- Closes the front of an air cylinder, guides and seals its rod, and centres the cylinder on its bracket.
- Datum: the front wall of the air room, where the piston's bumper lands.
- Cylinder: 80 mm honed bore up to 6.8 mm, then a 30° cone to 82 mm at 8.6 mm. A circlip for an 82 mm bore has its inner face at 15 mm.
- Bracket: 42 mm centring bore from 22 to 29 mm.
- Rod: 25 mm, sliding 30 mm.
- Stock parts: bush 25 x 28 x 15, rod lip seal 25 x 31 x 4, O-ring 76 x 2.
- Load: 5.0 kN outwards at 10 bar, when the piston lands on it. The O-ring must not be dragged through the circlip's groove on the way in.
- Needed: 400 a year.

An O-ring on the 82 mm part would spring out into the circlip's groove during fitting. I put it on a 79.9 mm plug, 7 mm long, that reaches into the honed bore. The groove is 76.7 mm across, so the cord is squeezed from 2 to 1.65 mm, or 17 percent.

Above the plug a cone widens to 81.95 mm and stops on the cylinder's cone. The shoulder ends at 15 mm, directly under the circlip, which takes the 5.0 kN.

A 41.95 mm nose runs on to 27 mm, which puts 5 mm of it in the bracket's bore. The nose also makes room for the 15 mm bush at the outer end, with the rod seal behind it on the pressure side. The rod hole is 25.4 mm, so only the bush and the seal touch the rod.

The collar is turned from 6061 aluminium and anodised. Bush seat and nose are cut in one chucking, so that they run true to each other.

The part in CadQuery (millimetres):

```python
"""Collar."""

from math import radians, tan
import cadquery as cq

PLAY = 0.05  # off the shaft of a locating fit
LEAD = 0.5  # lead-in and edge break
SEAT_D = 82
SEAT_Z = 70
LEAD_ANGLE = 30
PLUG_D, PLUG_H = 79.9, 7  # the collar's end, whose O-ring seals in the bore and so passes clear of the circlip's groove
CLIP_Z = 85
COLLAR_H, COLLAR_HOLE, NOSE_D, NOSE_H = CLIP_Z - SEAT_Z, 25.4, 42, 12
COLLAR_GROOVE = (76.7, 2.5, 2.7)
ROD_SEAL_GROOVE = (31, 3, 4.5)
ROD_BUSH_D, ROD_BUSH_H = 28, 15  # ISO 3547


def lead_length(small, large):
    return (large - small) / 2 / tan(radians(LEAD_ANGLE))


top = COLLAR_H + NOSE_H
lead = PLUG_H + lead_length(PLUG_D, SEAT_D - PLAY)
plug_r, seat_r, nose_r = PLUG_D / 2, (SEAT_D - PLAY) / 2, (NOSE_D - PLAY) / 2

# The outside, with the O-ring's groove
d, start, width = COLLAR_GROOVE
part = (
    cq.Workplane("XZ")
    .polyline([
        (0, 0),
        (plug_r, 0),
        (plug_r, start),
        (d / 2, start),
        (d / 2, start + width),
        (plug_r, start + width),
        (plug_r, PLUG_H),
        (seat_r, lead),
        (seat_r, COLLAR_H),
        (nose_r, COLLAR_H),
        (nose_r, top),
        (0, top),
    ])
    .close()
    .revolve(360, (0, 0, 0), (0, 1, 0))
)

# The bush's bore, and the edge breaks before the rod's hole opens the lower face
part = part.faces(">Z").workplane(origin=(0, 0, top)).hole(ROD_BUSH_D, ROD_BUSH_H)
part = part.faces("<Z or >Z").edges().chamfer(LEAD)
part = part.edges(cq.selectors.RadiusNthSelector(-1)).edges(">Z").chamfer(LEAD)

# The rod's hole and its seal's groove
part = part.faces(">Z").workplane(origin=(0, 0, top)).hole(COLLAR_HOLE)
d, start, width = ROD_SEAL_GROOVE
part = part.cut(cq.Workplane("XY", origin=(0, 0, start)).circle(d / 2).extrude(width))

result = part
```
